An M8 button-head screw in the end of a motor shaft has to hold a pinion against the shaft's step, and this piece spreads its force onto the pinion. The shaft is 22 mm across and ends 0.5 mm inside the pinion's end face; the keyway in the pinion reaches 13.9 mm from the axis, and the tooth roots begin at 21.5 mm. From the pinion's face to the back of the J1 reducer's case, which closes the grease-filled room under the screw, there are 9.5 mm, of which the screw's head takes 4.4. Spur teeth give no axial thrust. 60 a year.

The piece has to bridge the shaft's end and bear on the pinion all round. A radius of 15 mm reaches 1.1 mm past the keyway's floor, so it also keeps the key in, and stays well inside the tooth roots. That makes it 30 mm across.

A normal M8 washer is too small and too thin for this: the head presses in the middle while the rim bears outside 22 mm. I make it 3 mm thick, which with the head leaves 2.1 mm to the reducer's case. In S235 such a ring dishes for good at about 6.6 kN (2π × 235 × 3²/4 × 10.5 / 5.25, with 10.5 mm from hole to rim and a lever of 5.25 mm from the head to the edge of the pinion's bore), and a fully tightened M8 pulls with some 17 kN. As there is no thrust to hold, the screw is tightened to only 6 N m, about 4 kN, and secured with threadlocker. The hole is 9 mm, clearance for M8.

It is a flat ring with no fit, so it is laser-cut from S235 along with other sheet parts and zinc plated.

CAD program (FreeCAD, mm):

```python
"""Pinion washer."""

import FreeCAD as App
import Part
from FreeCAD import Vector

CLEAR = {3: 3.4, 4: 4.5, 5: 5.5, 6: 6.6, 8: 9, 10: 11, 12: 13.5, 16: 17.5}
SHAFT_THREAD = 8
PINION_WASHER = (30, 3)

outside = PINION_WASHER[0]
inside = CLEAR[SHAFT_THREAD]
length = PINION_WASHER[1]

sleeve = Part.makeCylinder(outside / 2, length)
sleeve = sleeve.cut(Part.makeCylinder(inside / 2, length))

result = sleeve
Part.show(result)
```
